In a motor's holding brake, a lined disc is squeezed against this fixed plate with 200 N. The lining is a ring from 45 to 53 mm across and leaves up to 1.7 N m on the plate. On a 60 mm circle, with angles from the horizontal, three spacers 6 mm across carry it at 80, 200 and 320 degrees, each with an M3 screw. At 30, 150 and 270 degrees, M3 cap screws with 5.5 mm heads must pass it after the brake is put together, and at 10, 130 and 250 degrees long M3 screws run by. A hub 27.2 mm across its corners turns in the middle, and the housing round it is 67 mm wide. The brake's air gap is only 0.2 mm, so the plate must be flat and stiff. Yearly need: 20,000.

A flat ring with notches is a blanking job, and DC01 strip is enough for the load. Both faces are then ground, because an uneven plate would eat into the 0.2 mm air gap.

The ring is 66 mm across outside and 42 mm inside, so it supports the lining 1.5 mm past its inner edge and clears the hub. Three 3.4 mm holes take the screws at the spacers. The screws that pass get notches open to the rim: 6.2 mm wide for the 5.5 mm heads and 4.6 mm for the M3 shanks.

The notches leave about 6 mm of ring at the narrowest place. I take each third as a beam of that width, 56 mm long, fixed at its ends and loaded with 67 N. At 2.8 mm thick it bends by about 0.014 mm, leaving twist aside, which is small against the gap.

The model, in FreeCAD:

```python
"""Brake plate."""

import math
import FreeCAD as App
import Part
from FreeCAD import Vector

CLEAR = {2: 2.4, 2.5: 2.9, 3: 3.4, 4: 4.5}  # clearance holes
HOUSING_SCREW_ANGLE = 10
BRAKE_D = 66
BRAKE_PCD = 60
PLATE_T = 2.8
PLATE_BORE = 42
SCREW_NOTCH_W = 6.2
PASS_NOTCH_W = 4.6
SPACER_ANGLE = 80
BRAKE_SCREW_ANGLE = 30

Z = Vector(0, 0, 1)


def polar(radius, angle):
    return radius * math.cos(math.radians(angle)), radius * math.sin(math.radians(angle))


def three(pcd, angle):
    return [polar(pcd / 2, angle + 120 * k) for k in range(3)]


def notch(width, angle):
    """A round-ended notch, open towards the rim."""
    r = BRAKE_PCD / 2
    h = width / 2
    a, b, c, d = Vector(r, -h, 0), Vector(r + 8, -h, 0), Vector(r + 8, h, 0), Vector(r, h, 0)
    wire = Part.Wire([
        Part.LineSegment(a, b).toShape(),
        Part.LineSegment(b, c).toShape(),
        Part.LineSegment(c, d).toShape(),
        Part.Arc(d, Vector(r - h, 0, 0), a).toShape(),
    ])
    return Part.Face(wire).extrude(Vector(0, 0, PLATE_T)).rotated(Vector(0, 0, 0), Z, angle)


def brake_plate(bore):
    """A ring with sets of three round-ended notches (width, first angle) in its rim."""
    # the seam of the disc lies in a notch
    plate = Part.makeCylinder(BRAKE_D / 2, PLATE_T).rotated(Vector(0, 0, 0), Z, BRAKE_SCREW_ANGLE)
    for width, angle in ((SCREW_NOTCH_W, BRAKE_SCREW_ANGLE), (PASS_NOTCH_W, HOUSING_SCREW_ANGLE)):
        for k in range(3):
            plate = plate.cut(notch(width, angle + 120 * k))
    # upright edges where the notches meet the rim
    corners = [
        e for e in plate.Edges
        if abs(e.CenterOfMass.z - PLATE_T / 2) < 0.01
        and abs(math.hypot(e.CenterOfMass.x, e.CenterOfMass.y) - BRAKE_D / 2) < 0.01
    ]
    plate = plate.makeFillet(1, corners)
    return plate.cut(Part.makeCylinder(bore / 2, PLATE_T))


plate = brake_plate(PLATE_BORE)
for x, y in three(BRAKE_PCD, SPACER_ANGLE):
    plate = plate.cut(Part.makeCylinder(CLEAR[3] / 2, PLATE_T, Vector(x, y, 0)))

result = plate
Part.show(result)
```
